An air-cooled condenser has a block of thin fins with 16 copper tubes through it. A plate at each end carries the tubes and guides the air. Datum: y back from the cabinet's front, z up from the bench.

- Fins: 44 × 210, centred at y = 342, z = 156.
- Tubes: 7.94 outside, pushed in loosely, then expanded to 8.15. They alternate between y = 331.0 and 353.0, from z = 251.25 down to 60.75 in steps of 12.7.
- The fan's shroud lies against the plate, with M4 screws at y = 312, z = 86 and 226. At one end a third, at z = 156, also holds a pipe clip.
- Room: inner face of the shroud's wall at y = 299.2, rear panel at y = 382.6, floor at z = 43.1, ceiling at z = 268.8. At the end without the clip, a castor's nut at y = 355 stands up to z = 47.1 under the plate.
- Warm air must not escape sideways between fins and rear panel.
- The compressor nearby shakes the tubes.
- 3,000 a year, one design for both ends.

A bare sheet edge round a shaking copper tube would cut it in time. So each of the 16 holes has a drawn collar, 8.1 in bore and standing 1.8 out of the plate. The tube is expanded into it and held over about 3 mm instead of one sheet thickness.

I use 1.21 mm galvanised steel on a turret punch, which pierces and forms the collars in one clamping and leaves the plate flat.

The plate is 77 × 220, much deeper than the 44 mm fins. It runs from y = 304 to 381, so it overlaps the shroud in front and ends 1.6 before the rear panel. The air leaving the fins finds only narrow gaps round the sides; at the top 0.8 stays free, at the bottom 4.9, which lets the plate clear the castor's nut by 0.9.

Three 5.4 holes at y = 312 take pressed-in M4 nuts. The middle one is needed at one end only, but having it in both plates keeps them identical; at the other end the shroud covers it. Only the nuts differ, as they sit on the face away from the shroud. At the clip's end the collars point outward and the nuts go in from the flat face; at the other end the collars face the fins, and the nuts go in from the collars' side.

The part in OpenSCAD (millimetres):

```openscad
// End plate. It reaches to within 1.6 of the rear panel, to keep hot air from getting back to the fan.

$fn = 96;
eps = 0.01;

T = 1.21;  // order by thickness: 18 gauge galvanised is 1.31
BASE_Y = [12, 381];
FIN_X = -97;
FIN_Y = 342;
FIN_Z = 156;
FIN_HOLE = 8.1;
PLATE_COLLAR = 1.8;
TUBE_PITCH = 25.4;
PASSES = 16;
PLATE_X = FIN_X - T;  // the end plate's outer face
TUBES = [for (k = [0 : PASSES - 1])
    [FIN_Y - pow(-1, k) * TUBE_PITCH * cos(30) / 2,
     FIN_Z + ((PASSES - 1) / 2 - k) * TUBE_PITCH / 2]];
SHROUD_Y = 298;
PLATE_Y = [SHROUD_Y + 6, BASE_Y[1]];
PLATE_Z = [48, 268];

CLINCH = 5.4;
FIXINGS = [for (z = [-70, 0, 70]) [PLATE_X, SHROUD_Y + 14, FIN_Z + z]];  // shroud, shroud with pipe clip, shroud

// A cylinder from the point towards -x
module rod(point, d, length) {
    translate(point) rotate([0, -90, 0]) cylinder(d = d, h = length);
}

module hole(point, d, reach) {
    rod(point + [reach, 0, 0], d, 2 * reach);
}

difference() {
    union() {
        translate([PLATE_X, PLATE_Y[0], PLATE_Z[0]])
            cube([T, PLATE_Y[1] - PLATE_Y[0], PLATE_Z[1] - PLATE_Z[0]]);
        for (centre = TUBES)
            rod([FIN_X, centre[0], centre[1]], FIN_HOLE + T, T + PLATE_COLLAR);
    }
    for (centre = TUBES)
        rod([FIN_X + eps, centre[0], centre[1]], FIN_HOLE, T + PLATE_COLLAR + 2 * eps);
    for (point = FIXINGS)
        hole(point, CLINCH, T + 1);
}
```
